- Seals the flat hatch of an electronics pod on an open boat against rain, spray and short dips under waves.
- Datum: the centre of the hatch.
- Below: a flat aluminium frame, 480 x 304 mm, with an opening of 370 x 250 mm.
- Countersunk M5 screws, 11.2 mm across the head, hold that frame to the pod: eight at 138 mm ahead and behind, six at 197 mm to the sides. Water can creep past their heads.
- Above: a flat 8 mm lid, pulled down by four hand screws at 209 mm to the sides and 118 mm ahead and behind. 10 mm spacers round them hold the lid 4 mm above the frame.
- Opened often, by hand, for years. 30 a year.

Hand screws can't press a solid rubber seal evenly, so I use closed-cell EPDM sponge. It yields to light force, takes up no water and stands weather. A 6 mm sheet closed to the spacers' 4 mm is squeezed by a third, however hard someone turns the knobs.

The ring is 412 x 294 mm outside and follows the opening inside. That makes bands of 21 mm at the sides and 22 mm ahead and behind, wide enough to cover every countersunk head with 3.4 mm of sponge outside it. One gasket thus seals the lid and the 14 frame screws. At 406 x 292 mm it couldn't be trusted on the six at the sides: their heads reach 202.6 mm and the sponge would end at 203 mm. Those 0.4 mm are less than cutting and gluing by hand can hold, and water that passes a head runs down its screw into the pod. The corners have a radius of 50 mm, because at 30 mm they would run 2 mm into the spacers.

Its corners pass inside the spacers, by 2 mm, so it needs no holes, and the hand screws stay outside the sealed line. The laser cuts it flat from sheet, and it is glued to the frame so that it stays put when the lid comes off.

CAD program (CadQuery, mm):

```python
"""Pod lid gasket."""

import cadquery as cq

GASKET_T = 6
POD_OPENING = (370, 250)
POD_GASKET = (412, 294)  # ends 3.4 outside the heads of the frame's screws

outer = POD_GASKET
thickness = GASKET_T
opening = POD_OPENING
r = 50  # clears the lid's spacers by 2

plate = (
    cq.Workplane("XY")
    .rect(*outer)
    .extrude(thickness)
    .edges("|Z")
    .fillet(r)
    .cut(cq.Workplane("XY").rect(*opening).extrude(thickness).edges("|Z").fillet(20))
)

result = plate
```
